Our robot measures air temperature and humidity, and the sensor must sit in moving air but out of sun and rain. Please design the louvre for it: three alike, stacked under a closed cap.

Datum is the stack's vertical axis. Three M4 rods run through everything, 40 mm from the axis at 60, 180 and 300°. They are 100 long; 8 mm go into the cap and 8 are taken by the deck and its nut, so the three pieces share 84 mm and carry the rods' pull.

The sensor board, 64 x 18 mm, lies on top of the lowest piece. Its 2.9 x 9.5 tapping screws are 28 mm either side of the axis, at 90 and 270°. Air and two thin cables must pass up the middle. We need 60 a year.

Each piece is an upturned dish 28 mm high, a third of the 84. Its skirt widens from about 116 mm at the top to 140 at the foot.

That slope does the work. The foot of one tier hangs level with the roof of the tier below, but about 9 mm further out. Air rises through that ring-shaped gap, while rain and sun from above meet only skirts. A 48 mm hole in each roof lets the air go on up, with the cables.

Three pillars of 10 mm, bored 4.5, stand on the tier below, so the rods squeeze pillars and not the 2 mm skirt. Two smaller bosses under the roof, with 2.3 mm pilot holes, take the board's screws. Only the lowest tier needs them, but one shape for all three is simpler to keep.

For 60 a year I print them in ASA, which keeps its strength in the sun. Printed roof down, the skirt leans gently outward and needs no support.

The model, in build123d:

```python
"""Shield tier."""

from functools import cache
from math import cos, radians, sin
from build123d import *

CLEAR = {2: 2.4, 2.2: 2.6, 2.9: 3.4, 3: 3.4, 4: 4.5, 4.2: 4.8, 5: 5.5, 6: 6.6, 8: 9}  # clearance holes
PILOT = {2.2: 1.7, 2.9: 2.3, 4.2: 3.3}  # for tapping screws
TIER_D = 140
TIER_TOP_D = 116
TIER_H = 28
TIER_WALL = 2
TIER_HOLE = 48
TIE_R = 40
SENSOR_SCREW = 28
CUT = Mode.SUBTRACT


def polar(r, count, start=0, about=(0, 0)):
    return [(about[0] + r * cos(radians(start + 360 * k / count)), about[1] + r * sin(radians(start + 360 * k / count))) for k in range(count)]


def pegs(d, z0, z1, spots=((0, 0),), mode=Mode.ADD):
    with Locations(*[(x, y, (z0 + z1) / 2) for x, y in spots]):
        Cylinder(d / 2, abs(z1 - z0), mode=mode)


def holes(d, z0, z1, spots=((0, 0),)):
    pegs(d, z0, z1, spots, CUT)


def polygon(points, plane=Plane.XY):
    with BuildSketch(plane) as sketch:
        with BuildLine():
            Polyline(*points, close=True)
        make_face()
    return sketch.sketch


TIE_RODS = polar(TIE_R, 3, 60)


def tier_shell():
    foot, top = TIER_D / 2, TIER_TOP_D / 2
    revolve(polygon([(0, TIER_H), (top - 2, TIER_H), (top + 0.8, TIER_H - 2), (foot, 1), (foot, 0), (foot - TIER_WALL, 0), (top - 1, TIER_H - TIER_WALL), (0, TIER_H - TIER_WALL)], Plane.XZ), Axis.Z)
    pegs(10, 0, TIER_H - 1, TIE_RODS)


@cache
def make_shield_tier():
    with BuildPart() as tier:
        tier_shell()
        pegs(7, TIER_H - 10, TIER_H - 1, polar(SENSOR_SCREW, 2, 90))
        holes(TIER_HOLE, 0, TIER_H)
        holes(CLEAR[4], 0, TIER_H, TIE_RODS)
        holes(PILOT[2.9], TIER_H - 10, TIER_H, polar(SENSOR_SCREW, 2, 90))
    return tier.part


result = make_shield_tier()
```
